Design the left half of a walking toy's gearbox. It meets the right half at x = 0, and three tapping screws come from the right. Positions are (y back, z up) from the crank axis, in mm.

- Crank: 5 mm journal at (0, 0), through the outer wall; wheel radius 9.3.
- Gear shafts, 2 mm, ending at x = 8: (−9.8, −6.1), (−10.1, 4.9), (−2.0, 10.7); wheel radii 8.8, 7.8, 6.6. Gears reach x = 2. The shafts must stand upright unaided during assembly.
- Leg pins, 3 mm, pressed in from the left through both halves: (−7, −18), (7, −18). One may take 90 N at x = 15.7.
- Motor, shaft down at y = −2: can 25 long, 20.1 wide, 15.1 across flats in x; lower face at z = 22, with a nose 6.1 across and 1.6 long below it.
- The neck's collar rests on top at z = 48.6.
- Right half: screws 2.2 × 8, heads seated at x = −2.4, at (0, −18), (7.5, 16.6), (−15.9, 25.6); round each a socket, 4.6 across and 0.9 deep, for the end of this half's boss. Its bosses for the leg pins lie from x = −9.1 to −5.

Room: x to 9.4, y −21 to 11.3, z above −24. Greased; 100,000 a year.

Everything here but the motor points along x, and the motor too is laid in that way, so one ABS moulding drawn that way gives wall, bearings and cradle together. The outer face lies at x = 9.1 and is 1.5 mm thick. The side walls are 1.2 mm.

The gear-shaft bearings start at x = 2.4, close behind the gears. Each holds 5.6 mm of shaft in a 2.1 mm bore, enough to keep it upright until the case is shut. The crank's journal runs in a 5.14 mm hole.

The leg pins are the hard load. With the right half's bosses 14 mm away, 90 N at x = 15.7 becomes 90 × 22.7 / 14 = 146 N at the near boss. On about 3.8 mm of a 3 mm pin that is 13 MPa, which ABS bears. The bosses are 6.4 mm across with 2.95 mm press bores, webbed to the screw boss between them.

Two ribs cradle the motor, and two fingers, 2.8 mm long, reach over its end cap. The posts beside them carry the collar.

The model, in CadQuery:

```python
"""Gearbox left. Here the crank axis lies at y = 2, z = 99, and the leg pins are called hip pins."""

import math
import cadquery as cq


def toward(start, distance, angle):
    return (start[0] + distance * math.cos(math.radians(angle)), start[1] + distance * math.sin(math.radians(angle)))


WALL, RIB, PLAY = 1.5, 1.1, 0.1
DRAFT = 1.0
FINE_DRAFT = 0.6
PILOT_D = 1.8
PILOT_DEPTH = 16
BOSS_D = 4.4
SPIGOT = 0.9
PIN_PRESS, PIN_RUN, LEAD_IN = 0.05, 0.1, 0.3
LEG_Y = 2
HIP_Z = 81
HIP_Y, STRUT_Y = -7, 7
CRANK_RISE = 18
COLLAR_TOP = 149.4
COLLAR_WALL = 1.75
HIP_PIN = (3, 40)
MODULE = 0.5
PINION_TEETH = 10
SECOND_TEETH = 30
THIRD_TEETH = 34
OUTPUT_TEETH = 36
CRANK = (LEG_Y, HIP_Z + CRANK_RISE)
THIRD_WAY, SECOND_WAY, CROWN_WAY = 212, 92, 35.6
THIRD = toward(CRANK, MODULE * (OUTPUT_TEETH + PINION_TEETH) / 2, THIRD_WAY)
SECOND = toward(THIRD, MODULE * (THIRD_TEETH + PINION_TEETH) / 2, SECOND_WAY)
CROWN = toward(SECOND, MODULE * (SECOND_TEETH + PINION_TEETH) / 2, CROWN_WAY)
SHAFT = (2, 17)
SHAFT_X = -9
BEARING_X = 2.4  # the long left bearings hold the shafts upright until the case is shut
CASE_HALF = 9.1
CASE_WALL = 1.2
CASE_TOP = 145
CASE_STEP = 128.4
CASE = [(-8.6, 77.3, 3.6), (12.3, 77.1, 3.6), (12.3, 89, 10), (13.2, 95, 10), (13.2, CASE_TOP), (-11.7, CASE_TOP), (-11.7, CASE_STEP + 0.2),
        (-17.6, CASE_STEP, 3), (-17.8, 103, 20), (-18.7, 87.6, 9)]
CASE_SCREWS = [(LEG_Y, HIP_Z), (9.5, 115.6), (-13.9, 124.6)]
HIP_BOSS_D, HIP_BOSS_X = 6.4, 5
MOTOR_Z = 121
MOTOR_D = 20.1
MOTOR_L = 25
MOTOR_NOSE = (6.1, 1.6)
JOURNAL_D, JOURNAL_RUN = 5, 0.14


def outline(corners, grow, x):
    """A closed wire at x through corners (y, z) or (y, z, radius), counterclockwise, grown all round."""
    points = [cq.Vector(*c[:2]) for c in corners]
    bends = []
    for k, corner in enumerate(corners):
        a = (points[k] - points[k - 1]).normalized()
        b = (points[(k + 1) % len(points)] - points[k]).normalized()
        turn = math.atan2(a.cross(b).z, a.dot(b))
        tip = points[k] + (a + b).cross(cq.Vector(0, 0, 1)) * (grow / (1 + a.dot(b)))
        radius = max(corner[2] + grow * math.copysign(1, turn), 0.1) if len(corner) > 2 else 0
        leg = radius * math.tan(abs(turn) / 2)
        middle = tip + (b - a).normalized() * (radius * (1 / math.cos(turn / 2) - 1))
        bends.append((tip - a * leg, middle, tip + b * leg, radius))
    last = bends[-1][2]
    wire = cq.Workplane("YZ", origin=(x, 0, 0)).moveTo(last.x, last.y)
    for start, middle, end, radius in bends:
        wire = wire.lineTo(start.x, start.y)
        if radius:
            wire = wire.threePointArc((middle.x, middle.y), (end.x, end.y))
    return wire.close().val()


def peg(d, at, start, draft):
    """A round boss, d across at start, that widens by draft toward the wall."""
    length = CASE_HALF - start
    return cq.Workplane(obj=cq.Solid.makeCone(d / 2, d / 2 + length * math.tan(math.radians(draft)), length,
                                              cq.Vector(start, *at), cq.Vector(1, 0, 0)))


def turned(profile, at, level=0.0, side=1):
    """A body of revolution from points (radius, place along the axis); the axis points to that side along x."""
    plane = cq.Plane(origin=(level, *at), xDir=(0, 1, 0), normal=(0, 0, -side))
    return cq.Workplane(plane).polyline(profile).close().revolve(360, (0, 0, 0), (0, 1, 0))


def pin_hole(d, at, mouth, end, draft=0.0):
    """A hole with a lead-in at its mouth; it is d across at its end."""
    deep = abs(end - mouth)
    r = d / 2 + (deep - LEAD_IN) * math.tan(math.radians(draft))
    profile = [(0, -0.05), (r + LEAD_IN + 0.05, -0.05), (r, LEAD_IN), (d / 2, deep), (0, deep)]
    return turned(profile, at, mouth, 1 if end > mouth else -1)


def boss(at):
    """The boss that a screw cuts its thread in; its end pilots in the other half."""
    r, hole, slope = BOSS_D / 2, PILOT_D / 2, math.tan(math.radians(FINE_DRAFT))
    return turned([(hole, -SPIGOT), (r - 0.3, -SPIGOT), (r, 0.3 - SPIGOT), (r + 28 * slope, 27), (0, 27),
                   (0, PILOT_DEPTH), (hole - (PILOT_DEPTH + SPIGOT) * slope, PILOT_DEPTH)], at)


def rib(y0, y1, z0, z1, tip):
    """A rib that has its size at its tip, and thickens toward its root."""
    length = CASE_HALF - tip
    width, height = abs(y1 - y0), abs(z1 - z0)
    grow = 2 * length * math.tan(math.radians(FINE_DRAFT))
    return (cq.Workplane("YZ", origin=(tip, (y0 + y1) / 2, (z0 + z1) / 2))
            .rect(width, height)
            .workplane(offset=length)
            .rect(width + grow, height + grow)
            .loft(ruled=True))


def case_body(wall=0.0, sink=0.0):
    """With a wall: the room inside, which is open at the top."""
    corners = [(c[0], c[1] + 6, *c[2:]) if wall and c[1] == CASE_TOP else c for c in CASE]
    end = CASE_HALF - wall * WALL / CASE_WALL
    taper = (end + sink) * math.tan(math.radians(FINE_DRAFT))
    return cq.Workplane(obj=cq.Solid.makeLoft([outline(corners, -wall, -sink), outline(corners, -wall - taper, end)], True))


def motor_room():
    return (cq.Workplane("XZ", origin=(0, CROWN[0], 0))
            .polyline([(0, MOTOR_Z - 2), (MOTOR_NOSE[0] / 2 + 0.05, MOTOR_Z - 2), (MOTOR_NOSE[0] / 2 + 0.05, MOTOR_Z),
                       (MOTOR_D / 2 + 0.05, MOTOR_Z), (MOTOR_D / 2 + 0.05, CASE_TOP + 5), (0, CASE_TOP + 5)])
            .close()
            .revolve(360, (0, 0, 0), (0, 1, 0)))


inside, back = CASE_HALF - WALL, MOTOR_Z + MOTOR_L + PLAY
half = case_body().cut(case_body(CASE_WALL, 1))

cradle = [rib(y, 20, z - RIB, z - 0.08, 0).cut(motor_room())
          for y, z in ((-MOTOR_D / 2, MOTOR_Z), (-20, MOTOR_Z + 17))]
bearings = [peg(SHAFT[0] + 2.4, at, BEARING_X, DRAFT) for at in (CROWN, SECOND, THIRD)]
for y in (HIP_Y, STRUT_Y):  # bosses for the hip pins, each webbed to the screw's between them
    bearings += [peg(HIP_BOSS_D, (LEG_Y + y, HIP_Z), HIP_BOSS_X, DRAFT),
                 rib(LEG_Y + y / 4, LEG_Y + y, HIP_Z - 5, HIP_Z + 2, HIP_BOSS_X)]
for at in CASE_SCREWS:  # sleeves that tie the bosses to the wall
    bore = cq.Workplane("YZ", origin=(-1, *at)).circle((BOSS_D - 1) / 2).extrude(CASE_HALF + 2)
    bearings.append(peg(BOSS_D + 1.4, at, 0, FINE_DRAFT).cut(bore))
screw_bosses = [boss(at) for at in CASE_SCREWS]

room = case_body(CASE_WALL / 2, 2)
fittings = [room.intersect(tool).val() for tool in cradle + bearings + screw_bosses]
half = half.union(cq.Workplane("XY").newObject(fittings))

for y in (-3.3, 3.3):  # posts that the collar sits on, each with a finger that reaches over the motor's end cap
    post = (cq.Workplane("XY", origin=(inside, y - 1.1, CASE_TOP - 1))
            .box(WALL, 2.2, COLLAR_TOP - COLLAR_WALL - 0.05 - (CASE_TOP - 1), centered=False))
    finger = cq.Workplane("XY", origin=(inside - 2.8, y - 1.1, back)).box(2.8, 2.2, RIB, centered=False)
    half = half.union(post).union(finger)

shaft_end = SHAFT_X + SHAFT[1] + PLAY
for at in (CROWN, SECOND, THIRD):
    half = half.cut(pin_hole(SHAFT[0] + PIN_RUN, at, BEARING_X, shaft_end, FINE_DRAFT))
half = half.cut(pin_hole(JOURNAL_D + JOURNAL_RUN, CRANK, inside, 12))
for y in (HIP_Y, STRUT_Y):  # the hip pins are pressed in from the left
    half = half.cut(pin_hole(HIP_PIN[0] - PIN_PRESS, (LEG_Y + y, HIP_Z), CASE_HALF, -12))

result = half
```
